The shaft of a dry vane pump carries an iron rotor, 80 long with a 25 mm bore, and turns at 1,725 rpm. From the rotor's middle, each way: the end plates' faces lie at 40.1, with holes of 25.4 on the fan side and 28 on the drive side. Bearings, 20 × 14, start at 47.1, each with a 0.8 mm dust disc clamped against its inner face.

On the drive side a coupling, bored 15.9 for a 4.76 key, sits from 72 to 93; the motor's shaft tip waits at 94.7. On the other side a fan with an 8 mm hub starts at 75, bored 16 with a flat 6.5 from the axis, and is kept on by a 16 × 1 circlip. The drive must stand 12.6 N m. Air pressure pushes the rotor sideways with 690 N, and the rotor clears its bore by only 0.075. Yearly need: 3,000.

Stiffness sets the middle. With bearings 108 apart, 690 N bends a 25 mm shaft by about 0.005, little of the 0.075 gap. The rotor seat is 25.02, for a shrink fit against a 27.5 collar that just passes the 28 hole. An 8 mm key, 40 long, backs up the grip.

From there the shaft steps down both ways, so everything slides on from its own end: 20.01 journals for the bearings, then 15.86 for the coupling and 15.96 for the fan, with a flat and a circlip groove. The drive keyway is 2.7 deep, leaving 13.1 of round: 16 × 12,600 / (π × 13.1³) = 29 MPa, easy for C45.

It is turned between centres, the keyways and flat are milled, and the seats are ground. At 186 overall it stops 1.7 short of the motor's shaft.

The model, in FreeCAD:

```python
"""Shaft."""

from math import radians, tan

import FreeCAD as App
import Part
from FreeCAD import Vector

LENGTH = 80
GASKET_T = 0.15
BEARING_ID = 20
BEARING_W = 14
BEARING_Z = 7
BEARING_END = BEARING_Z + BEARING_W
JOURNAL_D = BEARING_ID + 0.01
DEFLECTOR_T = 0.8
SHAFT_D, ROTOR_GRIP, COLLAR_D, SHAFT_END, CENTRE_DEEP, SLIP = 25, 0.02, 27.5, 93, 3, 0.04
DRIVE_D = 15.9
FAN_AT, FAN_SEAT_D, FAN_SHOULDER_D, FAN_FLAT = 75, 16, 19.5, 6.5
SHOULDER = LENGTH / 2 + BEARING_Z - DEFLECTOR_T + GASKET_T / 2
JOURNAL_END = LENGTH / 2 + BEARING_END + 2
ROTOR_KEY, DRIVE_KEY, DRIVE_KEY_AT = (8, 7, 40, 4), (4.76, 4.76, 18, 2.75), 82  # wide, high, long, deep in the shaft
FAN_CLIP_D = 15.2
FAN_GROOVE_W = 1.1
FAN_HUB = 8


def turned(points):
    """A solid about z from its half section."""
    corners = [Vector(r, 0, z) for r, z in points]
    face = Part.Face(Part.makePolygon(corners + corners[:1]))
    return face.revolve(Vector(0, 0, 0), Vector(0, 0, 1), 360)


def ring(outside, inside, height):
    return Part.makeCylinder(outside / 2, height).cut(Part.makeCylinder(inside / 2, height))


def make_key(key):
    r = key[0] / 2
    c = key[2] / 2 - r
    a, b, d, e = Vector(r, 0, -c), Vector(r, 0, c), Vector(-r, 0, c), Vector(-r, 0, -c)
    wire = Part.Wire([
        Part.LineSegment(a, b).toShape(),
        Part.Arc(b, Vector(0, 0, c + r), d).toShape(),
        Part.LineSegment(d, e).toShape(),
        Part.Arc(e, Vector(0, 0, -c - r), a).toShape(),
    ])
    return Part.Face(wire).extrude(Vector(0, key[1], 0))


def fan_end(stock=0):
    """Radius and distance from the shaft's middle, from this end to the collar."""
    end, shoulder, journal, seat = (FAN_SEAT_D - SLIP) / 2, FAN_SHOULDER_D / 2, JOURNAL_D / 2 + stock, (SHAFT_D + ROTOR_GRIP) / 2 + stock
    return [(end - 0.5, SHAFT_END), (end, SHAFT_END - 0.5), (end, FAN_AT), (shoulder, FAN_AT), (shoulder, JOURNAL_END), (journal, JOURNAL_END - 1),
            (journal, SHOULDER), (SHAFT_D / 2 - 0.2, SHOULDER), (seat, SHOULDER - 1), (seat, -LENGTH / 2), (COLLAR_D / 2, -LENGTH / 2)]


def drive_end(stock=0):
    end, journal = (DRIVE_D - SLIP) / 2 + stock, JOURNAL_D / 2 + stock
    return [(end - 0.5, SHAFT_END), (end, SHAFT_END - 0.5), (end, JOURNAL_END), (journal - 0.5, JOURNAL_END), (journal, JOURNAL_END - 1), (journal, SHOULDER), (COLLAR_D / 2, SHOULDER)]


ROTOR_KEY_PLACE = Vector(0, SHAFT_D / 2 - ROTOR_KEY[3], 0)
DRIVE_KEY_PLACE = Vector(0, DRIVE_D / 2 - DRIVE_KEY[3], -DRIVE_KEY_AT)

centre = [(0, SHAFT_END - CENTRE_DEEP), (CENTRE_DEEP * tan(radians(30)), SHAFT_END)]
shaft = turned(centre + fan_end() + [(r, -z) for r, z in reversed(centre + drive_end())])
shaft = shaft.cut(ring(SHAFT_D, FAN_CLIP_D, FAN_GROOVE_W).translated(Vector(0, 0, FAN_AT + FAN_HUB)))
shaft = shaft.cut(Part.makeBox(SHAFT_D, SHAFT_D, SHAFT_END, Vector(-SHAFT_D / 2, FAN_FLAT - SLIP / 2, FAN_AT)))
shaft = shaft.cut(make_key(ROTOR_KEY).translated(ROTOR_KEY_PLACE))
shaft = shaft.cut(make_key(DRIVE_KEY).translated(DRIVE_KEY_PLACE))

result = shaft
Part.show(result)
```
